Fuses in a robot's electrical box are reached through an opening in the sheet metal hood above. Design the lid for that opening.

Datum: centre of the opening, on the hood's flat top.
- The opening is 200 across the robot and 190 along it.
- Four M4 threads in the hood lie at ±110 across and ±105 along.
- The hood's top is flat for 125 ahead and behind, and 161 to each side. Behind that, a wall rises.
- The electrical box below has its own sealed cover, so this lid only sheds rain and dirt.
- A hand may lean on the middle with 100 N.
- It is taken off in the field, often with gloves on, and put down on concrete.
- 100 a year.

Since the box below seals itself, this lid needs no gasket and no turned-down rim. A flat plate will do: 2 mm 5052 aluminium, laser-cut, tumbled to take the sharp edges off for gloved hands, and powder coated.

It measures 240 × 230, which overlaps the opening by 20 mm all round. The holes then lie 10 mm from the lid's edges, and the lid stays 10 mm short of the wall behind. The corners are rounded to 8 mm.

Four 4.5 mm holes give the M4 screws half a millimetre of play. With 100 N on its middle, the plate sags about 0.0116 × 100 × 195²/51,300 = 0.9 mm between the opening's edges, which is harmless. It weighs 0.3 kg, so one hand holds it while the other takes out the last screw.

CAD program (OpenSCAD, mm):

```openscad
// Roof hatch.

$fn = 96;

clear_m4 = 4.5;
shell_t = 2;
roof_hatch = [240, 230];  // size across and along the robot
roof_spots = [for (x = [-110, 110], y = [-105, 105]) [x, y]];  // screw holes from the centre
corner_r = 8;
eps = 0.01;

module rounded_rectangle(size, r) {
    offset(r) offset(delta = -r) square(size, center = true);
}

// Holes down from the top face at z.
module holes(z, spots, d, depth) {
    for (p = spots)
        translate([p[0], p[1], z - depth - eps])
            cylinder(d = d, h = depth + 2 * eps);
}

difference() {
    linear_extrude(shell_t) rounded_rectangle(roof_hatch, corner_r);
    holes(shell_t, roof_spots, clear_m4, shell_t);
}
```
